When somebody unplugs a quadcopter's battery by tugging its leads, the pull of up to 50 N must stop before it reaches the solder joints on the circuit board. I need a small bridge in the rear bay to anchor them.

Take its own centre as the datum, in mm. Four posts with M2 studs stand on a 20 x 20 square, and their shoulders are 5 above the deck. A radio receiver 12 wide, 21.5 long and 3.5 high lies on the deck beneath and must stay uncrushed. The two leads, each 3.5 across, run fore and aft over the top, side by side on the centre line.

A capacitor ends 17 ahead of the datum, and the padded propeller guards come within 14 either side. One per machine, 5,000 a year. It flies, so keep it light.

A flat plate over the four posts does the job: 2 mm phenolic laminate, routed, which also insulates under the leads.

It is 25.5 mm square with 3 mm corner radii. That leaves 1.65 mm of material between each 2.2 mm screw hole and the straight edges, 1.55 mm at the rounded corner, and stays clear of the capacitor and the guards. Resting on the post shoulders, it passes 1.5 mm above the receiver.

Two slots, 4.4 x 1.7 mm, lie 3.9 mm either side of the centre line. A 2.5 mm cable tie goes down one and up the other, close around the 7 mm pair of leads. If the full 50 N lifts the middle of the 20 mm span, the section through a slot sees 50 x 20 / 4 / (21.1 x 2² / 6) = 18 MPa, which is low for this laminate. How firmly the tie grips the leads needs a pull test.

The part in CadQuery (millimetres):

```python
"""Brace."""

import cadquery as cq

M2_CLEAR = 2.2
STACK_PITCH = 20
BRACE_SIZE = 25.5
BRACE_T = 2
TIE_SLOT_X = 3.9
TIE_SLOT = (4.4, 1.7)
BOARD_R = 3


result = (
    cq.Workplane("XY")
    .rect(BRACE_SIZE, BRACE_SIZE)
    .extrude(BRACE_T)
    .edges("|Z")
    .fillet(BOARD_R)
    .cut(
        cq.Workplane("XY")
        .pushPoints([(TIE_SLOT_X, 0), (-TIE_SLOT_X, 0)])
        .slot2D(*TIE_SLOT, angle=90)
        .extrude(BRACE_T)
    )
    .cut(
        cq.Workplane("XY")
        .rarray(STACK_PITCH, STACK_PITCH, 2, 2)
        .circle(M2_CLEAR / 2)
        .extrude(BRACE_T)
    )
)
```
